Two push buttons on a mains hand blender are worked by wet thumbs, and this part must keep splashes off the circuit board behind them. The buttons' round stems are 7.7 mm thick, stand 22 mm apart and move 1.6 mm through it, each against a spring that has only a few newtons to spare. Around both stems, a flat face of the housing and a raised rim on the piece behind it (1.6 mm wide, 44.1 x 20.6 mm outside, with rounded corners) close to a gap of 1.2 mm; 150,000 are needed a year.

It has to seal at a fixed edge and at two moving stems, and still give way easily. Silicone does all three and is compression moulded, parted at the flat front face.

The edge is 1.5 mm thick, so the 1.2 mm gap squeezes it by 0.3 mm, a fifth of its thickness. It follows the clamping rim's outline, so no separate gasket is needed. Inside that edge the sheet thins to a 0.9 mm web, which bends more easily when a button moves.

The two holes are 7.5 mm across and grip the 7.7 mm stems with 2.7 % of stretch. The web can then travel with the stem, and the seal does not depend on sliding. The thinning is all on the rear, so the front stays one plain sealing face.

The model, in CadQuery:

```python
"""Membrane."""

import cadquery as cq

KEY_PITCH = 22
KEY_OUTLINE = [(-7.4, -8.25, 2.5), (7.4, -8.25, 2.5), (6, 8.25, 2.5), (-6, 8.25, 2.5)]
MEMBRANE_T = 1.5
STEM_D = 7.7
MEMBRANE_WEB = 0.9


def key_outline(grow):
    """The outline round both buttons."""
    wide, (narrow, top, r) = KEY_OUTLINE[1][0] + grow, KEY_OUTLINE[2]
    x, y = narrow + grow, top + KEY_PITCH / 2 + grow
    corners = [(wide + 0.2, 0), (x, y), (-x, y), (-wide - 0.2, 0), (-x, -y), (x, -y)]
    return (
        cq.Sketch()
        .polygon([*corners, corners[0]])
        .vertices(">X or <X")
        .fillet(30)
        .reset()
        .vertices(">Y or <Y")
        .fillet(r + grow)
        .reset()
    )


# a thin web inside the sealing rim
recess = (
    cq.Workplane("XY", origin=(0, 0, -MEMBRANE_WEB))
    .placeSketch(key_outline(1.2))
    .extrude(-MEMBRANE_T)
)

membrane = (
    cq.Workplane("XY")
    .placeSketch(key_outline(2.8))
    .extrude(-MEMBRANE_T)
    .cut(recess)
    .rarray(1, KEY_PITCH, 1, 2)
    .hole(STEM_D - 0.2)
)

result = membrane
```
